Sheets of this shape, 6,400 a year, form the 8 mm long core of a small three-phase generator that reports a motor's speed up to 3,000 rpm. A six-pole magnet of 36.6 diameter turns inside it, nine coils of 0.2 mm wire have to fit with their heads between radii of 20.3 and 30, and the finished core sits in a 66 bore, where a 3 mm dowel that reaches in to 31.7 from the axis sets its angle.

At 3,000 rpm three pole pairs make 150 Hz, for which 0.5 mm electrical steel is thin enough, and sixteen sheets give the 8 mm. The yearly number does not carry a stamping die, so the sheets are laser-cut with stock outside, bonded, and ground as a pack to 65.95. That leaves 0.05 of play in the bore.

The 38 bore keeps 0.7 from the magnet. Eighteen slots are three to a pole, one for each phase. They open 1.6 wide, enough to feed the fine wire in, and widen outward so that the teeth stay about 3.1 wide along the winding.

Behind the slots, from 28 outward, a 5 mm ring closes the field. The dowel's notch is 3.1 wide and goes in to 31.2, clear of the pin's end by 0.5. It lies behind a tooth, where there is iron to spare.

CAD program (FreeCAD, mm):

```python
"""Tacho lamination."""

import FreeCAD as App
import Part
from FreeCAD import Vector

LAMINATION_T = 0.5
TACHO_D = 66
TACHO_BORE = 38
TACHO_PLAY = 0.05
CORE_PIN = (3, 8)
CORE_PIN_R = 31.7
PIN_PLAY = 0.1
PIN_ROOM = 0.5
TACHO_SLOTS, TACHO_SLOT = 18, [(18, 0.8), (19.8, 0.8), (20.8, 2.1), (28, 3.3)]


def outline(points):
    """A polygon."""
    corners = [Vector(x, y, 0) for x, y in points]
    return Part.Face(Part.makePolygon(corners + corners[:1]))


def slot_outline(slot):
    return [(r, -w) for r, w in slot] + [(r, w) for r, w in slot[::-1]]


TACHO_NOTCH = slot_outline([(r, (CORE_PIN[0] + PIN_PLAY) / 2) for r in (CORE_PIN_R - PIN_ROOM, TACHO_D / 2 + 1)])
stock = 0
d = TACHO_D - TACHO_PLAY + stock
bore = TACHO_BORE
t = LAMINATION_T
slots = TACHO_SLOTS
slot = TACHO_SLOT
notch = TACHO_NOTCH

origin, axis = Vector(0, 0, 0), Vector(0, 0, 1)

# The bore's seam is turned into a slot, so that no tooth tip is split
hole = Part.makeCylinder(bore / 2, t).rotated(origin, axis, 180 / slots)
part = Part.makeCylinder(d / 2, t).cut(hole)

cutter = outline(slot_outline(slot)).extrude(Vector(0, 0, t))
cutters = [cutter.rotated(origin, axis, (i + 0.5) * 360 / slots) for i in range(slots)]
cutters.append(outline(notch).extrude(Vector(0, 0, t)))
part = part.cut(cutters)

result = part.removeSplitter()
Part.show(result)
```
